The brake connector of a servo motor sits on a small lid over a port in the connector box.

Origin: the port's centre.
- Port: a slot 35.6 × 15.6 mm, ringed by a rubber gasket 2 mm wide that stands 0.3 mm proud
- Box top: a flat 46 × 24.6 mm, with M3 screws at ±19 and ±9
- Receptacle: centred 8.5 mm along the slot. Its M12 thread, 5 mm long, has a flat 5.4 mm from its centre, facing the origin, to stop it turning. An O-ring of 12.5 mm bore seals under its collar; a ring nut 3 mm high holds it from below
- Coolant and dust outside, IP67
- Plugs are pushed on and twisted by hand
- Required: 30,000 a year

A flat plate is enough, so the lid is pierced and blanked from DC01 strip, tumbled and painted. Steel keeps a thin plate stiff against the gasket's push between the screws.

The thickness is set by the receptacle: 1.5 mm of lid and 3 mm of nut use 4.5 of its 5 mm of thread.

The receptacle's hole is D-shaped, with 0.1 mm of play all round. The flat then takes the twist of the plug, and the hole, 12.2 across, stays inside the 12.5 mm O-ring, which so lies on sound metal.

The outline of 46 × 24.6 matches the box's flat top and covers the whole gasket. The screw holes are 3.4 mm, with at least 1.6 mm of metal to the edge, and the corners are rounded to 2 mm.

The part in CadQuery (millimetres):

```python
"""Box lid."""

import cadquery as cq

CLEARANCE = {3: 3.4, 4: 4.5, 6: 6.6}  # ISO 273 medium
LID_W = 46
LID_L = 24.6
LID_T = 1.5
LID_SCREWS = (38, 18)
BRAKE_PLUG_X = 8.5
BRAKE_THREAD = 12
BRAKE_FLAT = 5.4


def d_shape(height, play=0):
    """The brake receptacle's thread, with the flat that keeps it from turning."""
    size = BRAKE_THREAD + 2 * play
    flat = (
        cq.Workplane("XY")
        .moveTo(-BRAKE_FLAT - play - size / 2, 0)
        .rect(size, size)
        .extrude(height)
    )
    return cq.Workplane("XY").circle(size / 2).extrude(height).cut(flat)


lid = (
    cq.Workplane("XY")
    .box(LID_W, LID_L, LID_T, centered=(True, True, False))
    .edges("|Z")
    .fillet(2)
    .cut(
        cq.Workplane("XY")
        .rarray(*LID_SCREWS, 2, 2)
        .circle(CLEARANCE[3] / 2)
        .extrude(LID_T)
    )
    .cut(d_shape(LID_T, 0.1).translate((BRAKE_PLUG_X, 0, 0)))
)

result = lid
```
